The nose of a robot vacuum stands on one swivelling caster. Design its roller.

It turns on a fixed steel axle, 3 mm in diameter, whose centre is 10 mm above the floor. The fork's cheeks are 17 mm apart inside, and its roof lies 21.2 mm above the floor. The swivel's axis stands 7.5 mm ahead of the axle, so the roller has to scrub round whenever the robot turns.

The load is 12 N while the robot mops. It runs on tiles, wood and rugs, through dust and some water, with no grease and no upkeep. It must not mark the floor.

Running dry on a steel pin in dust and water calls for acetal, which slides without grease and does not rust. The bore is 3.2 mm, a loose fit on the 3 mm axle, and its full 16 mm length carries the load: 12 / (3 × 16) = 0.25 MPa. That leaves 0.5 mm to each cheek.

The roller is 20 mm across, as the axle's height demands, and 1.2 mm clear of the fork's roof. Its tread is crowned, falling about 0.8 mm toward each edge, so a hard floor touches only the middle and the caster swivels with less scrubbing.

A solid roller would shrink unevenly when moulded. This one has a thin hub and a rim, joined by a 2 mm web in the middle. The crown also serves the injection mould: both halves draw away from the largest diameter, where the parting line runs.

The part in CadQuery (millimetres):

```python
"""Caster roller. Its axle stands upright here, along z, and the origin is the roller's middle, 10 mm above the floor in use."""

import math
import cadquery as cq

CASTER_R = 10
CASTER_W = 16

half, r = CASTER_W / 2, CASTER_R

# the tread: flanks that meet at r + 0.08, rounded there with a radius of 14
tip, crown = r + 0.08, 14
slope = math.atan2(tip - (r - 0.8), half - 0.5)
leg = crown * math.tan(slope)
arc_x, arc_z = tip - leg * math.sin(slope), leg * math.cos(slope)
crest = tip - (crown / math.cos(slope) - crown)

# the (r, z) section turned about an upright axis
roller = (
    cq.Workplane("XZ")
    .moveTo(1.6, half)
    .lineTo(3.5, half)
    .lineTo(3.6, 1)
    .lineTo(r - 2.6, 1)
    .lineTo(r - 2.5, half - 0.5)
    .lineTo(r - 0.8, half - 0.5)
    .lineTo(arc_x, arc_z)
    .threePointArc((crest, 0), (arc_x, -arc_z))
    .lineTo(r - 0.8, -half + 0.5)
    .lineTo(r - 2.5, -half + 0.5)
    .lineTo(r - 2.6, -1)
    .lineTo(3.6, -1)
    .lineTo(3.5, -half)
    .lineTo(1.6, -half)
    .close()
    .revolve(360, (0, 0, 0), (0, 1, 0))
)

result = roller
```
